This is the outer housing round the heated chamber of a benchtop shaker; it also carries the lid. Datum: chamber centre, x to the front, z = 0 on the deck below.

- Deck: 232 mm deep, 250 mm wide, with a sponge band along its edge to be squeezed from 6 to 4.3 mm.
- Four pillars at (±95, ±105) end at z = 93.5 and take countersunk M5 screws. Their mouths are countersunk to 6.4 mm, for the part of the head that reaches through the sheet.
- The chamber pan, 206 x 182 mm outside, comes up through the top to z = 99. Its rim seal needs 4 mm of rim and a flat seat 8 mm wide round it.
- Lid pivots: M4 screws at x = -109, z = 86 on both sides. The lid's cheeks are at y = ±127.
- The open lid leans on the back, 17.5 mm below the pivots, and must bear a 20 N push 245 mm above them.
- A 5 mm lid plunger is guided at (45, 110); a buffer snaps into a 5 mm hole at (45, -110).
- Wiped with 70% ethanol. 600 a year.

At 600 a year a bent sheet box needs no mould. The shell is laser-cut from 1.5 mm DC01 and folded as an open box, 232 x 250 mm. Its corners are welded and ground, and powder paint stands up to the wiping.

The walls are 90.7 mm high. With the top resting on the pillars, their lower edge stops 4.3 mm above the deck and squeezes the sponge as asked.

The top's opening is 208 x 184 mm, 1 mm clear of the pan all round, and the rim seal covers that gap. The screw holes are countersunk to 9.2 mm, so the heads lie flush under the lid. The plunger's hole is 5.3 mm and serves as its upper guide.

The push on the open lid becomes 20 x (245 + 17.5) / 17.5 = 300 N at the pivots. An M4 thread would have only two turns in this sheet. The side walls therefore have plain 4.5 mm holes, and threaded bosses are welded behind them.

CAD program (FreeCAD, mm):

```python
"""Shell. z = 0 is its top face, 95 mm above the deck; DECK_Z, SHELL_Z and HINGE_Z count from the bench."""

import FreeCAD as App
import Part
from FreeCAD import Vector

CLEAR = {2: 2.4, 3: 3.4, 4: 4.5, 5: 5.5, 6: 6.6, 10: 10.5}  # clearance holes by thread


def corners(x, y):
    return [(x, y), (-x, y), (-x, -y), (x, -y)]


T = 1.5
HALF_D, HALF_W = 116, 125
DECK_Z = 94.5
SHELL_Z = 189.5
BAND_T = 6
BAND_SQUEEZE = 1.7
SHELL_H = SHELL_Z - DECK_Z - BAND_T + BAND_SQUEEZE
SHELL_PILLARS = corners(95, 105)
SINK_D, SINK_HOLE = 9.2, 7.2  # for DIN 963 M5
SEAM = 0.2  # root gap of the welded box corners, drawn without the bead
HINGE_X = -109
HINGE_Z = 180.5
PLUNGER_AT, BUFFER_AT = (45, 110), (45, -110)
PLUNGER_GUIDE = 5.3
BUFFER_HOLE = 5
LINER_X = 103
LINER_Y = 91


def pierce(d, point, deep=6):
    """A hole through the sheet at z = 0."""
    return Part.makeCylinder(d / 2, deep, Vector(*point, -deep / 2))


def rounded_block(half, along, bottom, top, radius):
    """A block along y with its two long bottom edges rounded."""
    block = Part.makeBox(2 * half, 2 * along, top - bottom, Vector(-half, -along, bottom))
    edges = [
        e for e in block.Edges
        if abs(e.CenterOfMass.z - bottom) < 1e-6 and abs(abs(e.CenterOfMass.x) - half) < 1e-6
    ]
    return block.makeFillet(radius, edges)


def bent(half, along, h, t):
    """A sheet bent up at x = -half and x = half, running along y."""
    outside = rounded_block(half, along, 0, h, 2 * t)
    inside = rounded_block(half - t, along + t, t, h + t, t)
    return outside.cut(inside)


def folded_box(x, y, h, t):
    """An open box on z = 0. The side walls lap the end walls, and the corners are welded."""
    pieces = []
    for turn, half, along, wing in ((0, x, y, y - t - SEAM), (90, y, x, x)):
        piece = [bent(half, along - 2 * t, h, t)]
        for side in (-half, half - t):
            piece.append(Part.makeBox(t, 2 * wing, h - 2 * t, Vector(side, -wing, 2 * t)))
        pieces += [s.rotated(Vector(0, 0, 0), Vector(0, 0, 1), turn) for s in piece]
    return pieces[0].multiFuse(pieces[1:]).removeSplitter()


shell = folded_box(HALF_D, HALF_W, SHELL_H, T).rotated(Vector(0, 0, 0), Vector(1, 0, 0), 180)
shell = shell.cut(Part.makeBox(
    2 * (LINER_X + 1), 2 * (LINER_Y + 1), 4 * T, Vector(-LINER_X - 1, -LINER_Y - 1, -2 * T)
))
for point in SHELL_PILLARS:
    shell = shell.cut(pierce(SINK_HOLE, point))
    shell = shell.cut(Part.makeCone(0, SINK_D / 2, SINK_D / 2, Vector(*point, -SINK_D / 2)))
shell = shell.cut(pierce(PLUNGER_GUIDE, PLUNGER_AT))
shell = shell.cut(pierce(BUFFER_HOLE, BUFFER_AT))
shell = shell.cut(Part.makeCylinder(
    CLEAR[4] / 2, 2 * (HALF_W + 1), Vector(HINGE_X, -HALF_W - 1, HINGE_Z - SHELL_Z), Vector(0, 1, 0)
))

result = shell
Part.show(result)
```
